- A fixed, purely decorative gear beside a cluster of moving ones on a wall clock.
- It stands on the painted face of a 6 mm MDF disc, which may be drilled at its centre and reached from behind. No screw head may show from the front.
- The moving gears nearby run with their backs 5.2 mm above the disc, and it should seem to belong among them.
- Room: 23.5 mm radius about its centre, where a fixed stud begins. The hour hand passes 28 mm above the disc.
- No load but its own weight, in dry rooms.
- 20,000 a year.

To look like one of the running gears it has to float at their height. I mould it in ABS with a 5 mm stem, which puts its back within 0.2 mm of theirs, and paint it bronze.

The wheel is 3 mm thick with 14 straight-sided teeth and a tip radius of 22 mm, 1.5 mm inside the room allowed. The teeth never mesh, so they need no involute. Three curved slots 5.5 mm wide, a raised ring and a hollow hub give it depth. About 5 mm of web is left between the slots.

A 2.9 x 13 mm screw comes from behind into a 2.3 mm pilot. After 6 mm of disc, 7 mm remains for the 8 mm of stem and web, so the tip stays 1 mm below the web's face. The mould's gate goes on a tooth's back edge, because a mark on the stem's end would tilt the wheel.

The part in FreeCAD (millimetres):

```python
"""Large ornament. z = 0 is the wheel's back, 5 mm above the disc's face; the stem runs down to the disc."""

import math

import FreeCAD as App
import Part
from FreeCAD import Vector

PILOT_D = 2.3
WALL = 2
FACE_W = 3
RING_H = 1
LARGE_ORNAMENT = (22, 14, 10.5, 5.5)
STEM_D, STEM_H = 7, 5

ORIGIN = Vector(0, 0, 0)
Z_AXIS = Vector(0, 0, 1)


def spurred(root_r, tip_r, count, base, tip):
    """Disc with straight-sided ornamental teeth."""
    disc = Part.makeCylinder(root_r, FACE_W)
    outline = Part.makePolygon([
        Vector(root_r - 0.5, -base / 2, 0),
        Vector(tip_r, -tip / 2, 0),
        Vector(tip_r, tip / 2, 0),
        Vector(root_r - 0.5, base / 2, 0),
        Vector(root_r - 0.5, -base / 2, 0),
    ])
    tooth = Part.Face(outline).extrude(Vector(0, 0, FACE_W))
    return disc.multiFuse([tooth.rotated(ORIGIN, Z_AXIS, i * 360 / count) for i in range(count)])


def bead(outer_r, inner_r, level, height):
    """Raised ring with sloping sides."""
    base = Vector(0, 0, level)
    outside = Part.makeCone(outer_r, outer_r - 0.2, height, base)
    inside = Part.makeCone(inner_r, inner_r + 0.2, height, base)
    return outside.cut(inside)


def curved_slot(slot_r, slot_w):
    """Cutter for a 60 degree slot with round ends, centred on +x."""
    c, s = math.cos(math.radians(30)), math.sin(math.radians(30))
    inner, outer = slot_r - slot_w / 2, slot_r + slot_w / 2
    # outermost points of the round ends
    end_x = slot_r * c - slot_w / 2 * s
    end_y = slot_r * s + slot_w / 2 * c

    inner_start = Vector(inner * c, -inner * s, 0)
    inner_end = Vector(inner * c, inner * s, 0)
    outer_start = Vector(outer * c, -outer * s, 0)
    outer_end = Vector(outer * c, outer * s, 0)
    arcs = [
        Part.Arc(inner_start, Vector(inner, 0, 0), inner_end),
        Part.Arc(inner_end, Vector(end_x, end_y, 0), outer_end),
        Part.Arc(outer_end, Vector(outer, 0, 0), outer_start),
        Part.Arc(outer_start, Vector(end_x, -end_y, 0), inner_start),
    ]
    outline = Part.Wire([arc.toShape() for arc in arcs])
    return Part.Face(outline).extrude(Vector(0, 0, FACE_W))


def ornament(tip_r, teeth, slot_r, slot_w):
    """Fixed gear on a stem, with a raised ring, three curved slots and a hollow hub."""
    root_r = tip_r - 4
    gear = spurred(root_r, tip_r, teeth, 4.5, 1.5)
    gear = gear.cut(Part.makeCylinder(PILOT_D / 2, FACE_W))

    slot = curved_slot(slot_r, slot_w)
    for angle in (30, 150, 270):
        gear = gear.cut(slot.rotated(ORIGIN, Z_AXIS, angle))

    stem_base = Vector(0, 0, -STEM_H)
    stem = Part.makeCone(STEM_D / 2, STEM_D / 2 + 0.1, STEM_H, stem_base)
    stem = stem.cut(Part.makeCone(PILOT_D / 2 + 0.06, PILOT_D / 2, STEM_H, stem_base))

    return gear.multiFuse([
        bead(root_r - 1.5, root_r - 3.7, FACE_W, RING_H),
        bead(slot_r - slot_w / 2 - 1.2, 2.3, FACE_W, WALL),
        stem,
    ]).removeSplitter()


result = ornament(*LARGE_ORNAMENT)
Part.show(result)
```
